Where a robot's turret turns on its base, a reducer flange and its screw heads lie open to dust and fingers. Two guards are to hide them, one on each side. Heights count from the base's foot. The turret's neck is 288 mm across from 177 to 208 mm, and on each side has six M5 threads at 197 mm, spaced 28° apart. The screw heads to be hidden reach down to 143 mm; the fixed base begins at 135 mm. A lug 49 mm wide stands out of the neck midway between the two sides, and a fixed post allows nothing beyond 150 mm from the axis, screws included. The turret swings by ±155°. That makes 600 guards a year.

A thin skirt that turns with the neck does this without touching the base. I cut it flat by laser from 1.52 mm sheet and roll it to the neck's radius of 144 mm. With low button heads on it, the outermost point is about 148.3 mm from the axis, inside the 150 allowed.

It is 63 mm high, from 143 to 206 mm. That just covers the screw heads and leaves 8 mm of air over the base.

Each guard spans 168.7°. At the lug, 22° stay open between the two. At the neck that is 55 mm, so the lug has 3 mm on either side. The same gap opposite would make both guards alike, but through an opening 55 mm wide and 42 mm high, fingers would reach the flange and the screw heads, which pass 8 mm above the base. So each guard is 27 mm longer at that end, which leaves 1.5 mm between them. It runs 50 mm past its last screw there, and could spring out by 4 mm before it reached the post's limit. One blank still serves for both, as the second is rolled with its other face outward. The six holes are 6 mm for M5, to forgive small errors of rolling. S235, painted.

CAD program (build123d, mm):

```python
"""Neck cover. Z is the turret's axis and counts from the cover's lower edge, 143 mm above the base's foot.

X points to the middle of the lug. The second cover is the mirror image of this one, rolled from the same blank.
"""

import math
from typing import NamedTuple
from build123d import *

UP = (0, 0, 1)
FAR = (0, 1, 0)
FRONT = (1, 0, 0)


class Holes(NamedTuple):
    """Like holes that start at spots, on a face that looks along way."""
    spots: list
    way: tuple
    d: float
    depth: float
    pitch: float = 0  # tapped, if not 0
    through: bool = False
    seat: tuple = ()  # diameter and height of a counterbore or spot face over the spot


def plane(at, way):
    """The plane at a point that looks along way."""
    return Plane(at, x_dir=FRONT if abs(way[0]) < 1e-6 else Vector(FAR if abs(way[2]) > 1e-6 else UP).cross(Vector(way)), z_dir=way)


def polar(r, angle):
    return r * math.cos(math.radians(angle)), r * math.sin(math.radians(angle))


RUN_OUT = 3  # pitches of drilled hole under a blind thread
NECK_R = 144
COVER_T, COVER_Z, COVER_H, COVER_HOLE_Z, COVER_HOLE = 1.52, 143, 63, 197, 6
COVER_START, COVER_ARC = 11, 168.7  # from beside the lug to 0.3 degrees short of the point opposite, where the covers almost meet
COVER_ANGLES = [90 + 28 * (k - 2.5) for k in range(6)]


def outline(corners):
    """The face inside the corners (x, y); a third number rounds that corner."""
    edges, ends = [], []
    for before, (x, y, *r), after in zip(corners[-1:] + corners[:-1], corners, corners[1:] + corners[:1]):
        p = Vector(x, y)
        a, b = (Vector(*before[:2]) - p).normalized(), (Vector(*after[:2]) - p).normalized()
        half = math.radians(a.get_angle(b)) / 2
        run = r[0] / math.tan(half) if r else 0
        ends.append((p + a * run, p + (a + b).normalized() * r[0] * (1 / math.sin(half) - 1) if run else None, p + b * run))
    for (start, mid, end), following in zip(ends, ends[1:] + ends[:1]):
        if mid is not None:
            edges.append(Edge.make_three_point_arc(start, mid, end))
        if (following[0] - end).length > 1e-6:
            edges.append(Edge.make_line(end, following[0]))
    face = Face(Wire(edges))
    return face if face.normal_at().Z > 0 else outline(corners[::-1])


def tap_drill(holes):
    return round(holes.d - holes.pitch + 0.001, 1)


def drill(*groups):
    tools = []
    for holes in groups:
        r, core = holes.d / 2, tap_drill(holes) / 2
        end = -holes.depth - RUN_OUT * holes.pitch
        mouth = [(0, holes.seat[1] + 1), (holes.seat[0] / 2, holes.seat[1] + 1), (holes.seat[0] / 2, 0), (r, 0)] if holes.seat else [(0, 1), (r, 1)]
        if holes.through:
            floor = [(r, -holes.depth - 1), (0, -holes.depth - 1)]
        else:
            floor = [*([(r, -holes.depth), (core, -holes.depth)] if holes.pitch else []), (core, end), (0, end - 0.6 * core)]
        tool = Solid.revolve(Plane.XZ * outline(mouth + floor), 360, Axis.Z)
        tools += [plane(spot, holes.way).location * tool for spot in holes.spots]
    add(tools, mode=Mode.SUBTRACT)


with BuildPart() as cover:
    with BuildSketch(Plane.XZ.rotated((0, 0, COVER_START))):
        with Locations((NECK_R, 0)):
            Rectangle(COVER_T, COVER_H, align=Align.MIN)
    revolve(axis=Axis.Z, revolution_arc=COVER_ARC)
    for a in COVER_ANGLES:
        drill(Holes([(*polar(NECK_R + COVER_T, a), COVER_HOLE_Z - COVER_Z)], (*polar(1, a), 0), COVER_HOLE, COVER_T, through=True))

result = cover.part
```
